Reels of film with a 76 mm core are clamped on a spindle of 11.97 mm between an outer flange and this inner hub. From the spindle's collar as datum, a 60 mm wide reel begins at 6 mm and a 30 mm wide one at 21 mm, so that both run on the same centre line. The outer flange reaches 10 mm into the core from the other end, and a 37 mm hand knob on the spindle's M8 end presses it on. The spindle has a flat 4.5 mm from its axis, which runs from 9 to 36 mm. The hub is reset by hand when the film width changes, and a core must slide over it afterwards. It carries its share of a 2.2 kg reel and passes on 0.26 N m of brake torque. Twelve a year are wanted.

An adjustable stop that also centres the core can be one turned piece. I choose acetal: it slides on the spindle without scoring it, and the loads are small.

The hub has a seat on each side of its rim, both 75.6 mm across, 0.4 mm under the core's bore. One is 18 mm long, the other 3 mm. The rim, of 90 mm diameter and 3 mm thickness, stops the core. With the short seat against the collar, a 60 mm reel begins at 3 + 3 = 6 mm. Turned round, with the long seat against the collar, the hub lets a 30 mm reel begin at 18 + 3 = 21 mm. That reel sits on the short seat and on the other flange's 10 mm, which leaves 17 mm between them.

A radial M6 set screw on the flat keeps the hub in place while no reel is clamped, and takes the torque: 0.26 N m at 2 mm, half the width of its tip, is 130 N. It sits 12 mm from either end of the hub, so it meets the flat at both film widths. A plain screw's thread would reach just to the flat's end at 9 mm and could catch there, so the screw has a dog point of 4 mm, which stands on the flat from 10 to 14 mm. An 8.5 mm hole sinks it well below the seat, and the core slides over it.

The screw alone doesn't hold the hub against the clamping of a narrow reel. A hub with only one seat would stand 15 mm off the collar with a 30 mm reel. At 1 N m the M8 knob presses with about 625 N. The set screw, also at 1 N m, presses with about 830 N, and with friction of 0.15 at its tip and 0.2 in the bore it holds only about 290 N. So the hub is turned round instead, and the collar takes the 625 N at both widths. The rim is thick enough for it: spread over 237 mm at its root, with an arm of 7.2 mm at most, the force bends it with about 13 N/mm², and acetal yields at about 65.

The part in CadQuery (millimetres):

```python
"""Reel hub. It takes a 76 mm core, and is turned round on the spindle so that a narrow reel runs in the middle."""

import cadquery as cq

CORE_D = 76
HUB_SHORT_SEAT, HUB_RIM, HUB_SEAT = 3, 3, 18  # the short seat is for 30 mm reels, the long one for 60 mm reels
HUB_LENGTH = HUB_SHORT_SEAT + HUB_RIM + HUB_SEAT

rim = (
    cq.Workplane("XY", origin=(0, 0, HUB_SHORT_SEAT))
    .circle(90 / 2)
    .extrude(HUB_RIM)
    .edges("%CIRCLE")
    .chamfer(1)
)
hub = (
    cq.Workplane("XY")
    .circle((CORE_D - 0.4) / 2)
    .extrude(HUB_LENGTH)
    .union(rim)
    .faces(">Z")
    .workplane()
    .hole(12)
    .faces("<Z or >Z")
    .edges()
    .chamfer(1)
)

screw_at = (CORE_D / 2, 0, HUB_LENGTH / 2)  # in the middle, so that it meets the flat either way round
hub = hub.cut(cq.Workplane("YZ", origin=screw_at).circle(8.5 / 2).extrude(-16))
hub = hub.cut(cq.Workplane("YZ", origin=screw_at).circle(6 / 2).extrude(-CORE_D / 2))

result = hub
```
